The cage of a hanging straw machine has two posts at its head end, each 100 mm wide along the machine, with their inner faces 1,430 mm apart. A beam between them keeps them apart and square. The bale box is bolted to the posts 860 mm below the beam's axis. When the machine starts or stops turning, the box pushes sideways there with 1.5 kN in all. A 30 mm square brace comes up from each post and meets the beam's underside 315 mm in from the post. The beam carries no bale weight. It is needed 25 times a year, for a damp barn.

The sideways push tries to fold the frame at its upper corners. Without counting on the braces, each post brings 0.75 kN x 0.86 m = 0.65 kNm into the beam. That bends it in the upright plane, so I stand a 60 x 100 x 3 hollow section on its narrow side. Its section modulus is 24 cm³ and the stress 27 MPa.

The 60 mm width leaves 20 mm of post on each side for a fillet weld all round, and it gives the 30 mm braces a flat seat. The beam is S355, sawn square to 1,430 mm. It has no holes, because everything that meets it is welded.

CAD program (FreeCAD, mm):

```python
"""Head beam."""

import math

import FreeCAD as App
import Part
from FreeCAD import Vector

TUBE_100x60 = (100, 60, 3)
CAGE_Y = 775
CROSS_BEAM = (60, 100, 3)


def rounded_rectangle(width, height, radius):
    """A face in the XZ plane, centred on the origin."""
    x, z = width / 2, height / 2
    xi, zi = x - radius, z - radius
    d = radius * math.sqrt(0.5)

    def corner(start, sx, sz, end):
        middle = Vector(sx * (xi + d), 0, sz * (zi + d))
        return Part.Arc(start, middle, end).toShape()

    pts = [
        Vector(-xi, 0, -z), Vector(xi, 0, -z),
        Vector(x, 0, -zi), Vector(x, 0, zi),
        Vector(xi, 0, z), Vector(-xi, 0, z),
        Vector(-x, 0, zi), Vector(-x, 0, -zi),
    ]
    return Part.Face(Part.Wire([
        Part.LineSegment(pts[0], pts[1]).toShape(),
        corner(pts[1], 1, -1, pts[2]),
        Part.LineSegment(pts[2], pts[3]).toShape(),
        corner(pts[3], 1, 1, pts[4]),
        Part.LineSegment(pts[4], pts[5]).toShape(),
        corner(pts[5], -1, 1, pts[6]),
        Part.LineSegment(pts[6], pts[7]).toShape(),
        corner(pts[7], -1, -1, pts[0]),
    ]))


def hollow(width, height, wall):
    """A cold-formed hollow section."""
    outer = rounded_rectangle(width, height, 2 * wall)
    inner = rounded_rectangle(width - 2 * wall, height - 2 * wall, wall)
    return outer.cut(inner).Faces[0]


def slab(face, thickness):
    """Extrudes evenly to both sides."""
    return face.translated(Vector(0, -thickness / 2, 0)).extrude(Vector(0, thickness, 0))


section = hollow(*CROSS_BEAM)
length = 2 * (CAGE_Y - TUBE_100x60[1])

result = slab(section, length)
Part.show(result)
```
